Please design the piece that joins a small telescope's pan bearing to its tripod head. Heights count from the head's top face.

- **Head:** 5.2 mm thick at the centre, with a 10.1 mm through hole.
- **Below the head:** a tube with an M10 x 1 internal thread, 8.5 mm deep, butts against the underside and pulls down with up to 95 N.
- **Above:** a spigot turns in your part. It is 6.97 mm in diameter for 12.5 mm below a 13 mm collar, then 5 mm. A 7 mm clip on its tail, 26.7 mm below the collar, must catch under your part.
- **Pan lock:** an M4 thumbscrew presses on the spigot's neck, centred 5 mm below the collar.

Pan drag must never loosen the joint to the head. The telescope and a resting hand press down with 55 N. It is visible, used indoors, and we build 1,200 a year.

One turned piece in C360 brass keeps the pan bearing, the head's seat and the tube's thread on one axis.

Below the head's top face there is a 10 mm pilot, 3.5 mm long, then a relief and an M10 x 1 stud ending at 11 mm. That puts 5.8 mm of stud into the tube, which clamps the head against the 17.5 mm foot. The pilot is soldered in the head, so pan drag acts on solder and cannot unscrew a thread.

The body rises 15.5 mm, so the total is 26.5 mm and the clip runs 0.2 mm below the end. The socket is bored 7 mm, for 0.03 mm of play, and 13 mm deep, so the collar lands before the spigot bottoms. A 5.2 mm hole passes the tail but not the clip.

The 13 mm body leaves a 3 mm wall for the M4 thread, about four turns. It is cross-drilled and tapped in a jig 10.5 mm above the head. Lacquer follows soldering.

The model, in OpenSCAD:

```openscad
// Post. Its pilot is soldered in the head, and the tube below the head screws on its stud.

$fn = 96;

RELIEF = 1;
PITCH = 1;  // ISO metric: M10 fine
PAN_THREAD = 4;
POST_D = 13;
POST_L = 15.5;
POST_FOOT_D = 17.5;
POST_FOOT_L = 6.5;
POST_GROOVE = 1.5;
POST_LOCK = 10.5;
POST_BORE = 7;
POST_BORE_L = 13;
POST_HOLE = 5.2;
POST_PILOT = 3.5;
POST_STUD = 11;
ROD_THREAD = 10;
FOOT_FILLET = 0.8;
eps = 0.01;

// Width of a thread's relief, and what it takes off the diameter.
function relief(pitch) = [max(RELIEF, round(16 * pitch) / 10), round(14 * pitch) / 10];

// A round step, or a bore, from z0 to z1.
module disc(d, z0, z1) {
    translate([0, 0, z0]) cylinder(d = d, h = z1 - z0);
}

// An outside thread with a relief at its shoulder and a chamfer at its tip, which points down.
module stud(d, pitch, shoulder, tip) {
    width = relief(pitch)[0];
    under = relief(pitch)[1];
    start = shoulder - width;
    rotate_extrude() polygon([
        [0, tip],
        [(d - under) / 2, tip],
        [d / 2, tip + under / 2],
        [d / 2, start],
        [(d - under) / 2, start],
        [(d - under) / 2, shoulder + eps],
        [0, shoulder + eps]
    ]);
}

// The upper part of the foot, with a rounded top edge.
module foot() {
    r = FOOT_FILLET;
    rotate_extrude() polygon(concat(
        [[0, POST_GROOVE + 1], [POST_FOOT_D / 2, POST_GROOVE + 1]],
        [for (i = [0:24]) let (a = i * 90 / 24)
            [POST_FOOT_D / 2 - r + r * cos(a), POST_FOOT_L - r + r * sin(a)]],
        [[0, POST_FOOT_L]]
    ));
}

difference() {
    union() {
        disc(POST_D, 0, POST_L);
        disc(POST_FOOT_D - 0.8, 0, POST_FOOT_L - 1);
        disc(POST_FOOT_D, 0, POST_GROOVE);
        foot();
        disc(ROD_THREAD, -POST_PILOT, eps);
        stud(ROD_THREAD, PITCH, -POST_PILOT, -POST_STUD);
    }
    disc(POST_BORE, POST_L - POST_BORE_L, POST_L + eps);
    disc(POST_HOLE, -POST_STUD - eps, POST_L + eps);
    translate([0, 0, POST_LOCK]) rotate([0, 90, 0]) cylinder(d = PAN_THREAD, h = POST_D / 2 + eps);
}
```
